A gripper in a round tube hangs under the payload tray of an underwater vehicle. Two identical supports space it from the tray, and separate straps pull the tube up into them.

Take the tube's axis as datum, with y up:

- Tube: anodised aluminium, 21 mm radius.
- Tray: a plastic plate, underside at y = 24, 9.5 thick. At each support it has countersunk 4.5 mm holes at x = ±18, entered from above.
- At one of the two places the tube has collars of 22 mm radius on both sides, 12.4 mm apart. The support between them keeps the tube from sliding.
- Push along the tube: 200 N, when the vehicle drives its jaws against a wall.
- The tube must not rock sideways.
- Salt water, -10 to 50 °C.

Both places use the same part, so 400 are needed a year.

Four hundred slices of 12 mm make under 5 m of bar a year, too little for an extrusion of its own. The saddle is therefore milled from 6061-T6, and anodised like the tube it touches.

A width of 12 leaves 0.2 mm on each side between the collars. The 200 N push then bears on about 39 mm² of the saddle's flank, or 5 MPa.

The block runs from the tray at y = 24 down to y = 13. A 21 mm radius cut into it touches the tube over about 104°, which stops it rocking and leaves 3 mm of metal over the crown. The sides slope from 52 mm wide at the tray to 44 at the foot.

Two M4 threads, 7.6 deep, stand at x = ±18, where the block is thick beside the tube. Screws come down through the tray into them, so nothing projects below.

The part in FreeCAD (millimetres):

```python
"""Saddle."""

import FreeCAD as App
import Part
from FreeCAD import Vector

PITCH = {2: 0.4, 2.5: 0.45, 3: 0.5, 4: 0.7, 5: 0.8, 6: 1, 10: 1}
SHELF = 48  # underside of the tray, above the soles of the vehicle's skids
GRIP_Z = 24  # the tube's axis, above the same soles
GRIP_R = 21
SADDLE_W = 12
SADDLE_SCREWS = 18


def both(half):
    """An outline that is symmetric about u = 0, from its half."""
    return [*half, *((-c[0], *c[1:]) for c in reversed(half))]


def drill(shape, places, diameter, depth):
    """Holes that go in along -y from each place."""
    return shape.cut([Part.makeCylinder(diameter / 2, depth, p, Vector(0, -1, 0)) for p in places])


def tap(shape, places, size, depth):
    """Blind tapped holes at the major diameter, drilled two pitches deeper."""
    shape = drill(shape, places, size, depth)
    return drill(shape, places, round(size - PITCH[size], 2), depth + 2 * PITCH[size])


MOUNT_H = SHELF - GRIP_Z
SADDLE_TAP = 7.6
SADDLE_HOLES = [Vector(x, MOUNT_H, 0) for x in (SADDLE_SCREWS, -SADDLE_SCREWS)]

low = MOUNT_H - 11
corners = both([(SADDLE_SCREWS + 4, low), (SADDLE_SCREWS + 8, MOUNT_H)])
points = [Vector(x, y, -SADDLE_W / 2) for x, y in corners]
saddle = Part.Face(Part.makePolygon(points + points[:1])).extrude(Vector(0, 0, SADDLE_W))
saddle = saddle.cut(Part.makeCylinder(GRIP_R, 2 * SADDLE_W, Vector(0, 0, -SADDLE_W)))
saddle = tap(saddle, SADDLE_HOLES, 4, SADDLE_TAP)

result = saddle.removeSplitter()
Part.show(result)
```
